- Catches a robot's upper arm if it runs past a limit at the shoulder. One piece works at each limit.
- It lies in a curved groove in the arm's hub: centre radius 53 mm from the shoulder axis, 13 mm wide, 30 mm deep, with 4.3 mm corner radii at its end. The groove is open towards a wall 2.5 mm away.
- A fixed steel key, 11.5 mm wide, stands in the groove. With the arm at its limit, 61.2° of groove remain between the key's face and the groove's end. The key must not touch the buffer in normal travel.
- At rest on the buffer, the loaded arm presses with up to 143 N m.
- Worst impact: 39 J, to be stopped within 15°, with no metal meeting.
- 0 to 45 °C, some grease; 800 a year.

To absorb 39 J in so narrow a groove, the block needs length and a stiff elastomer. Urethane of 60 Shore D, at about 90 MPa, suits both loads.

The block follows the groove for 59.8°, or 55 mm, and is 11 mm wide and 28 mm high. Its stiffness is 90 × 308 / 55.3 = 501 N/mm. The impact squeezes it by √(2 × 39,000 / 501) = 12.5 mm, which is 23 % and 13.5°, with 6.3 kN. At rest, 143 / 0.053 = 2.7 kN squeezes it by 10 %.

Rubber keeps its volume, so the block fills only 79 % of the groove's section. It has swollen to fill the groove at about 21 %, and the last of it bulges towards the open side.

The 4.3 mm corners match the groove's end. The block is bonded there and nowhere else, so it cannot slide along the groove to the key, stays 1.3° clear of it at the limit, and is free to shorten. The block is milled from plate, which saves a mould for 800 simple pieces a year.

The model, in build123d:

```python
"""J2 stop buffer."""

import math
from collections import namedtuple
from build123d import *

WAYS = {"+X": (1, 0, 0), "-X": (-1, 0, 0), "+Y": (0, 1, 0), "-Y": (0, -1, 0), "+Z": (0, 0, 1), "-Z": (0, 0, -1)}


def polar(radius, angle, at=(0, 0)):
    return (at[0] + radius * math.cos(math.radians(angle)), at[1] + radius * math.sin(math.radians(angle)))


TRACK_CORNER = 4.3
Buffer = namedtuple("Buffer", "radius arc width height")
BUFFER_PLAY = 0.1
STOP_R = 53
J2_BUFFER = Buffer(STOP_R, 60, 11, 28)


def sector(radius, first, last, width, r, at=(0, 0)):
    """A face that follows an arc, with rounded corners and flanks that point at the axis."""
    outer, inner = ([polar(radius + s * width / 2, a, at) for a in (first, (first + last) / 2, last)] for s in (1, -1))
    face = Face(Wire([Edge.make_three_point_arc(*outer), Edge.make_line(outer[2], inner[2]), Edge.make_three_point_arc(*inner[::-1]), Edge.make_line(inner[0], outer[0])]))
    return face.fillet_2d(r, face.vertices())


def buffer_outline(b):
    return sector(b.radius, BUFFER_PLAY - b.arc / 2, b.arc / 2 - BUFFER_PLAY, b.width, TRACK_CORNER)


b = J2_BUFFER

with BuildPart() as block:
    extrude(buffer_outline(b), amount=b.height, dir=WAYS["+Z"])

result = block.part
```
